Between a trampoline's bed and each of its springs sits a wire ring, and this part ties that ring to the bed. The ring's inner side is a straight bar, 27 mm long, of 5 mm wire. The wire's two ends meet unwelded in the middle of that bar and must stay covered. The bar's axis lies 5 mm outside the bed's edge. The edge is 5 mm thick and reinforced for 50 mm inward, and it can be sewn through.

The pull is outward, up to 400 N, thousands of times a season, and the ring must be free to tilt. There are sixty to a bed, so 1.2 million a year. Wet and sunny.

The ring must tilt freely but never come off, which a folded strip of webbing does with no hardware. It goes round the bar and lies on both faces of the bed's edge, so the pull is shared by two legs and does not peel the edge to one side.

The webbing is 25 mm wide. That fits the 27 mm bar and covers the joint in the wire. The fold is shaped to the 5 mm wire, which is also the thickness of the edge, so both legs run straight on to the bed.

Each leg is 50 mm long. The first 5 mm reaches from the bar to the edge, and 45 mm is left for stitching within the reinforced band. At 0.5 mm thick, 400 N on two legs is 16 MPa. Polyester stretches little and stands weather. It is cut hot so that the ends do not fray, and bar-tacked.

The part in CadQuery (millimetres):

```python
"""Ring loop."""

import cadquery as cq

V_WIRE = 5
CLOTH = 0.5
LOOP_WIDTH = 25
LOOP_LEG = 50
LOOP_R = (V_WIRE + CLOTH) / 2

outer = LOOP_R + CLOTH / 2
inner = LOOP_R - CLOTH / 2

result = (
    cq.Workplane("XY")
    .moveTo(0, LOOP_R - outer)
    .lineTo(LOOP_LEG, LOOP_R - outer)
    .threePointArc((LOOP_LEG + outer, LOOP_R), (LOOP_LEG, LOOP_R + outer))
    .lineTo(0, LOOP_R + outer)
    .lineTo(0, LOOP_R + inner)
    .lineTo(LOOP_LEG, LOOP_R + inner)
    .threePointArc((LOOP_LEG + inner, LOOP_R), (LOOP_LEG, LOOP_R - inner))
    .lineTo(0, LOOP_R - inner)
    .close()
    .extrude(LOOP_WIDTH / 2, both=True)
)
```
